Front half of an outdoor control panel on a pool caddy. Datum: the middle of the 12 mm steel rod that carries the panel; x along the rod, y up the panel, z out of its face. Sizes in mm.

- The back half meets it at z = 0, on the rod's axis. Its screws come at (±118, 118), (±72, 118), (±125, -12) and (0, -12).
- Circuit board: seat at z = 4, holes at x = ±53, y = 41 and 103.
- Display glass 83 x 45, square-cornered, at (0, 72), read from outside. Its body, 96 x 54, is glued behind the face and closes the window.
- Keypad plug 15.8 x 4.5 passes at (91, 37.5). The keypad's sheet is glued on the face and covers that opening.
- A hand remote, two circles of 29 and 21 radius, 46 apart, is parked at (-104, 62).
- Display lid: pivots on 3 mm pins at y = 116, z = 24, between faces at x = ±49.55; opens 90°.
- A 3 mm sponge gasket on the back half, squeezed to 2, keeps board and display dry.
- Sun, rain, splash. 2,500 a year.

Sun and splash call for ASA, and the pocket, posts and hinge call for a moulding. The shell is 2.5 mm thick and 18 mm deep. Splitting it on the rod's axis gives each half a half-round seat, in which the screws clamp the rod. Two seats 6 mm deep wouldn't do that: where the halves meet they leave the 12 mm rod just its own size, so nothing squeezes it, and the panel can slide and turn on it. So the front's seat is 0.3 mm shallower, 5.7 mm deep.

I don't try to seal the long outer seam, which the rod crosses. An inner wall rings board and display and stops 0.7 mm short of the seam. Half of the 2 mm that the gasket needs would be 1 mm, but with the shallower seat the rod can hold the halves up to 0.3 mm apart, which would leave the gasket 2.3 mm there. With 0.7 mm the gasket is squeezed to 2 mm beside the rod, and to 1.7 mm where the seam closes. All seven screw posts stand outside it, so no screw leads water in.

The remote lies in a pocket 8 mm deep, 0.4 mm larger all round, with a closed floor. An 84 x 46 window takes the display's glass, and an 18 x 6 slot passes the plug. The window's corners are rounded to only 1 mm, which leaves 0.29 mm of room at those of the glass. Rounded to 2 mm they would overlap them by 0.12 mm, and the glass wouldn't go in. Two lugs hold the lid's pins in holes drilled 2.95 mm for a press fit. A low wall behind the hinge stops the lid at 90°.

The model, in CadQuery:

```python
"""Panel front."""

import math
import cadquery as cq

DRAFT = 1
FINE = 0.6
CORNER_R = 1.2
ROOT_R = 0.8
SMALL_BOSS = 6
SMALL_PILOT = 2.3
PANEL_H = 18
PANEL_WALL = 2.5
PANEL_ROD = 12
ROD_SQUEEZE = 0.3  # the front's seat is this much shallower than half the rod
PANEL_SCREWS_AT = [(-118, 118), (118, 118), (-72, 118), (72, 118), (-125, -12), (0, -12), (125, -12)]
DISPLAY_Y = 72
DOCK_AT = (-104, 62)
DOCK_DEPTH = 8
HINGE_Y = 116
HINGE_Z = 24
HINGE_X = 48
HINGE_GAP = 1.55
PANEL_BOARD_HOLES = [(x, y) for x in (-53, 53) for y in (-31, 31)]
DRY_X = 139.5
DRY_Y = (10, 110.5)
DRY_R = 12
DRY_WALL = 2.2
GASKET_GAP = 2
KEYPAD_SLOT_AT = (91, 37.5)
UP = cq.Vector(0, 0, 1)


def tan(degrees):
    return math.tan(math.radians(degrees))


def polar(r, degrees):
    return r * math.cos(math.radians(degrees)), r * math.sin(math.radians(degrees))


def rounded(corners):
    """A counterclockwise polygon of (x, y, radius), with square corners."""
    points = [cq.Vector(x, y, 0) for x, y, _ in corners]

    def wire(z=0, inset=0):
        runs = []
        for k, (_, _, r) in enumerate(corners):
            a = (points[k] - points[k - 1]).normalized()
            b = (points[(k + 1) % len(points)] - points[k]).normalized()
            tip = points[k] + UP.cross(a + b) * inset + UP * z
            if r:
                r -= inset * a.cross(b).z
            runs.append((tip - a * r, tip + (b - a) * (r * (1 - math.sqrt(0.5))), tip + b * r))
        edges = []
        for run, following in zip(runs, runs[1:] + runs[:1]):
            if (run[2] - run[0]).Length > 1e-6:
                edges.append(cq.Edge.makeThreePointArc(*run))
            edges.append(cq.Edge.makeLine(run[2], following[0]))
        return cq.Wire.assembleEdges(edges)
    return wire


def oblong(w, h, r=0, at=(0, 0)):
    return rounded([(at[0] + sx * w / 2, at[1] + sy * h / 2, r) for sx, sy in ((-1, -1), (1, -1), (1, 1), (-1, 1))])


def both_sides(corners):
    """The polygon of these corners and their mirror images in x."""
    return rounded(corners + [(-x, y, r) for x, y, r in reversed(corners)])


def teardrop(a, ra, b, rb):
    """Two circles and their tangents."""
    way = cq.Vector(*b, 0) - cq.Vector(*a, 0)
    lie, spread = math.degrees(math.atan2(way.y, way.x)), math.degrees(math.acos((ra - rb) / way.Length))

    def wire(z=0, inset=0):
        p = [cq.Vector(*a, z) + cq.Vector(*polar(ra - inset, lie + t), 0) for t in (spread, 180, -spread)]
        q = [cq.Vector(*b, z) + cq.Vector(*polar(rb - inset, lie + t), 0) for t in (-spread, 0, spread)]
        return cq.Wire.assembleEdges([
            cq.Edge.makeThreePointArc(*p),
            cq.Edge.makeLine(p[2], q[0]),
            cq.Edge.makeThreePointArc(*q),
            cq.Edge.makeLine(q[2], p[0]),
        ])
    return wire


def stack(outline, levels, inset=0):
    """A ruled body through the outline at each (z, inset)."""
    wires = [outline(z, inset + more) for z, more in levels]
    return cq.Workplane(obj=cq.Solid.makeLoft(wires, True))


def drafted(outline, z0, z1, inset=0, draft=DRAFT):
    """A prism that narrows from z0 toward z1."""
    return stack(outline, [(z0, 0), (z1, abs(z1 - z0) * tan(draft))], inset)


def cushion(outline, z0, z1, r, inset=0):
    """A drafted prism whose edge at z1 is rounded; with an inset, the room under a wall that thick."""
    side = (z1 - z0 - r) * tan(DRAFT)
    edge = [(z1 - (r - (r - inset) * math.sin(t)), side + (r - inset) * (1 - math.cos(t))) for t in map(math.radians, (0, 30, 60, 90))]
    return stack(outline, [(z0, 0)] + edge, inset)


PANEL_OUTLINE = both_sides([(170, -22, 9), (170, 18, 9), (146, 18, 4), (146, 130, 35)])
REMOTE_OUTLINE = teardrop((0, 20), 29, (0, -26), 21)
PANEL_BOARD_Z = 4
DRY_OUTLINE = oblong(2 * DRY_X, DRY_Y[1] - DRY_Y[0], DRY_R, (0, sum(DRY_Y) / 2))

dock = (*DOCK_AT, 0)
under, root = PANEL_H - PANEL_WALL, PANEL_H - 2
posts = [(x, DISPLAY_Y + y, PANEL_BOARD_Z) for x, y in PANEL_BOARD_HOLES] + [(x, y, 0) for x, y in PANEL_SCREWS_AT]

# a wall round the dry room
rim = GASKET_GAP / 2 - ROD_SQUEEZE  # the front's wall makes up for the gap that the rod can hold open
wall = (
    drafted(DRY_OUTLINE, rim, root, -DRY_WALL / 2, -FINE)
    .union(drafted(DRY_OUTLINE, under, root, -DRY_WALL - 0.2, 0))
    .cut(drafted(DRY_OUTLINE, rim, under, DRY_WALL / 2, FINE))
)
reach = DRY_WALL / 2 + 0.7  # past the wall's foot, short of the flange's edge
wall = wall.edges(
    cq.selectors.BoxSelector(
        (-DRY_X - reach, DRY_Y[0] - reach, under - 0.1),
        (DRY_X + reach, DRY_Y[1] + reach, under + 0.1),
        boundingbox=True,
    )
).fillet(ROOT_R)

# a shell with two cradles for the rod
front = (
    cushion(PANEL_OUTLINE, 0, PANEL_H, 8)
    .cut(cushion(PANEL_OUTLINE, -1, PANEL_H, 8, PANEL_WALL))
    .union(wall)
)
for x in (-145, 145):
    front = front.union(drafted(oblong(2, 24, at=(x, 0)), PANEL_H - 1, 0, draft=FINE))

# the remote's dock and the screw bosses
front = front.union(
    drafted(REMOTE_OUTLINE, under + 1, PANEL_H - DOCK_DEPTH - PANEL_WALL, -PANEL_WALL - 0.4).translate(dock)
)
for x, y, z in posts:
    length = under + 1 - z
    front = front.union(
        cq.Workplane(obj=cq.Solid.makeCone(SMALL_BOSS / 2, SMALL_BOSS / 2 + length * tan(FINE), length, cq.Vector(x, y, z), UP))
    )

# the hinge's lugs and the bar between them
for s in (-1, 1):
    lug = oblong(4, 10, 1.6, (s * (HINGE_X + HINGE_GAP + 1.9), HINGE_Y))
    front = front.union(cushion(lug, PANEL_H, HINGE_Z + 4.5, 1))
front = front.union(drafted(oblong(84, 3.4, at=(0, HINGE_Y + 2.6)), PANEL_H, HINGE_Z + 7))

# the dock's pocket, and the front's seat, shallow enough for the screws to clamp the rod
front = front.cut(drafted(REMOTE_OUTLINE, PANEL_H, PANEL_H - DOCK_DEPTH, -0.4).translate(dock))
front = front.cut(cq.Workplane("YZ", origin=(-200, 0, -ROD_SQUEEZE)).circle(PANEL_ROD / 2).extrude(400))
floor = PANEL_H - DOCK_DEPTH
front = front.edges(
    cq.selectors.BoxSelector(
        (DOCK_AT[0] - 34, DOCK_AT[1] - 51, floor - 0.1),
        (DOCK_AT[0] + 34, DOCK_AT[1] + 52, floor + 0.1),
        boundingbox=True,
    )
).fillet(CORNER_R)

# screw pilots, SMALL_PILOT across at half their depth
for x, y, z in posts:
    depth = under - z
    lean = depth * tan(FINE) / 2
    front = front.cut(
        cq.Workplane(obj=cq.Solid.makeCone(SMALL_PILOT / 2 + lean, SMALL_PILOT / 2 - lean, depth, cq.Vector(x, y, z), UP))
    )

# display; keypad's PHR-7 plug, 15.8 x 4.5
for w, h, (x, y) in [(84, 46, (0, DISPLAY_Y)), (18, 6, KEYPAD_SLOT_AT)]:
    front = front.cut(
        cq.Workplane("XY", origin=(x, y, under))
        .box(w, h, PANEL_WALL, centered=(True, True, False))
        .edges("|Z")
        .fillet(1)
    )

# hinge pin holes through the lugs
for x in (HINGE_X, -HINGE_X - 8):
    front = front.cut(cq.Workplane("YZ", origin=(x, HINGE_Y, HINGE_Z)).circle(2.95 / 2).extrude(8))

result = front
```
